A safety laser scanner hangs upside down on a cut corner of a pallet robot's frame and must look out level, within 0.3°. It needs a holder; 300 a year.

- The wall is flat and upright, with two M5 weld nuts 44 mm apart on a level line.
- The scanner is 90 mm wide and weighs 0.8 kg. Its back stands 9.3 mm off the wall.
- Each of its sides has two M5 threads on the same level line, 26.3 and 46.3 mm from the wall.
- Its optics begin 22 mm below that line, and nothing may reach down there. Its plug is on top, from 22 mm above the line.
- The robot crosses 4 mm floor joints at up to 2.4 m/s.
- Fitters must be able to take the scanner off without losing the bracket's place.

A plain U does it: the back goes on the wall, and an ear lies along each side of the scanner. It is laser cut from 3.04 mm 5052 sheet, bent twice and powder coated.

The ears are 90 mm apart inside, the scanner's own width, so its screws clamp it without bending them. They reach 56 mm from the wall, 10 mm past the outer screws. The scanner comes off by those four side screws, while the back stays on the wall.

The U is 36 mm high, 18 mm each way from the screw line, so it stays clear of both optics and plug. Behind the scanner, the sheet and a button head take about 5.8 of the 9.3 mm.

All holes are 5.5 mm for M5. Over the 20 mm between an ear's two screws that play allows about 1.4° of tilt each way, enough to set the scanner level before tightening. The same play loses that setting whenever the scanner comes off, though the bracket keeps its place: it can go back well over 0.3° out, so fitters must level it anew each time.

The model, in CadQuery:

```python
"""Scanner bracket, drawn lying on its back: z = 0 is the wall's face and z runs out from it, x runs along the level screw line, and y is up."""

import math
import cadquery as cq

THIN = 1.9
SHEET = 3.04
PLATE = 4.76
BEND_R = {THIN: 2, SHEET: 3.2, PLATE: 5.5}  # inside radius on the brake
CLEAR = {3: 3.4, 4: 4.5, 5: 5.5, 6: 6.6, 8: 9}  # ISO 273 clearance holes
SCANNER_X = 348
SCANNER_Y = 584
SCANNER_R = 45
SCANNER_EAR_SCREWS, SCANNER_WALL_SCREWS = (18, 38), (-22, 22)
WALL_X = 345
WALL_Y = 574
WALL_CUT = 78
DIAGONAL = (WALL_X + WALL_Y - WALL_CUT) / math.sqrt(2)  # outer face of the frame's cut corners
SCANNER_REACH = (SCANNER_X + SCANNER_Y) / math.sqrt(2) - DIAGONAL

width = 2 * SCANNER_R
reach = SCANNER_REACH - 8
height = 36
thickness = SHEET
base_holes = [(x, 0) for x in SCANNER_WALL_SCREWS]
ear_holes_at = [SCANNER_REACH - back for back in SCANNER_EAR_SCREWS]
hole = CLEAR[5]

x = width / 2 + thickness
inside = (
    cq.Workplane("XY", origin=(0, 0, thickness))
    .box(width, height, reach, centered=(True, True, False))
    .edges("|Y and <Z")
    .fillet(BEND_R[thickness])
)
wall_screws = cq.Workplane("XY").pushPoints(base_holes).circle(hole / 2).extrude(2 * thickness, both=True)
ear_screws = (
    cq.Workplane("YZ")
    .pushPoints([(0, z) for z in ear_holes_at])
    .circle(hole / 2)
    .extrude(x + 1, both=True)
)
bracket = (
    cq.Workplane("XY")
    .box(2 * x, height, reach, centered=(True, True, False))
    .edges("|Y and <Z")
    .fillet(BEND_R[thickness] + thickness)
    .cut(inside)
    .cut(wall_screws)
    .cut(ear_screws)
)

result = bracket
```
